- Holds a video transmitter, its antenna and the cover's rear stud at a quadcopter's tail. Datum: deck surface, and the plane against which the jack's nut sits; distances forward of it are positive.
- Deck screws: M3 at 8 and 16 mm, on the centre line.
- Transmitter, 18 x 18 x 7, in front of the plane. Its threaded jack, 6.35 mm, points backward 9 mm above the deck; nut 8 mm across flats.
- Antenna: 11 g, mass centre 34 mm above the jack. Its plug has a 7 mm square body centred at -21 mm, and a coupling nut, 8 mm across flats, from -5.5 to -13.5 mm on the jack's axis.
- Cover stud: M3, upright, at -8 mm, seated 17.7 mm above the deck. The cover is pulled off by hand.
- Crash: 50 g forward.
- 2,000 a year, no tooling money.

Three faces at different heights and no money for a tool: a Z of 1.5 mm sheet, laser cut and bent twice. 5052-H32 takes the bends at a radius of one thickness.

The foot runs forward 21 mm under both screws. The upright takes the jack in a 6.5 mm hole, which lies close between the bends and is drilled after them. Between the bends the upright is flat from 3 to 14.7 mm, and the nut needs 4.4 to 13.6.

The top flange reaches back 13 mm. That covers the stud and stays 4.5 mm clear of the plug's square body. The coupling nut turns below the flange: its corners reach 13.6 mm, and the flange's underside lies at 16.2. A sheet this thin holds too little thread for a stud that is pulled often, so a 4.2 mm hole takes a clinch nut. The stud's thread may be no longer than 3.5 mm: it then ends at 14.2 mm, 0.6 mm above the coupling nut.

The strip is 12 mm wide. At the jack only 5.5 mm is left: 5.5 x 1.5² / 6 = 2.06 mm³. The crash gives 0.011 x 490 x 34 = 183 N mm, or about 90 MPa, under half the yield.

The part in FreeCAD (millimetres):

```python
"""Antenna bracket. The upright's rear face lies at x = 0."""

import FreeCAD as App
import Part
from FreeCAD import Vector

M3_CLEAR = 3.2
PLATE_T = 1.5
DECK_T = 2
DECK_Z, DECK_GAP = 23.5, 28
DECK_TOP = DECK_Z + DECK_T
UPPER_Z = DECK_TOP + DECK_GAP
UPPER_TOP = UPPER_Z + PLATE_T
TAIL_POST_X = -67
TAIL_STUD_X = -83
SMA_Z = 64
SMA_HOLE = 6.5
MAST_X, MAST_T, MAST_W, MAST_FOOT, MAST_TOP, MAST_REACH = -75, 1.5, 12, 21, 72.7, 13
MAST_BOLTS, MAST_CORNER, CLINCH_HOLE = (TAIL_POST_X, -59), 4, 4.2


def fillet_at(shape, points, radius):
    """Round the edges whose middles lie at the given (x, z) points of the section."""
    edges = [e for e in shape.Edges
             if any(e.CenterOfMass.distanceToPoint(Vector(x, 0, z)) < 0.01 for x, z in points)]
    return shape.makeFillet(radius, edges)


top = MAST_TOP - UPPER_TOP
section = [
    (MAST_FOOT, 0),
    (0, 0),
    (0, top - MAST_T),
    (-MAST_REACH, top - MAST_T),
    (-MAST_REACH, top),
    (MAST_T, top),
    (MAST_T, MAST_T),
    (MAST_FOOT, MAST_T),
]
points = [Vector(x, -MAST_W / 2, z) for x, z in section]
bracket = Part.Face(Part.makePolygon(points + points[:1])).extrude(Vector(0, MAST_W, 0))

# The bends: one thickness inside, two outside
bracket = fillet_at(bracket, [(MAST_T, MAST_T), (0, top - MAST_T)], MAST_T)
bracket = fillet_at(bracket, [(0, 0), (MAST_T, top)], 2 * MAST_T)

corners = [e for e in bracket.Edges
           if abs(e.CenterOfMass.x) > MAST_REACH - 0.1 and abs(e.CenterOfMass.y) > MAST_W / 2 - 0.1]
bracket = bracket.makeFillet(MAST_CORNER, corners)

holes = [Part.makeCylinder(M3_CLEAR / 2, 4 * MAST_T, Vector(x - MAST_X, 0, -2 * MAST_T))
         for x in MAST_BOLTS]
holes.append(Part.makeCylinder(CLINCH_HOLE / 2, 4 * MAST_T,
                               Vector(TAIL_STUD_X - MAST_X, 0, top - 2 * MAST_T)))
holes.append(Part.makeCylinder(SMA_HOLE / 2, 4 * MAST_T,
                               Vector(-2 * MAST_T, 0, SMA_Z - UPPER_TOP), Vector(1, 0, 0)))

result = bracket.cut(holes)
Part.show(result)
```
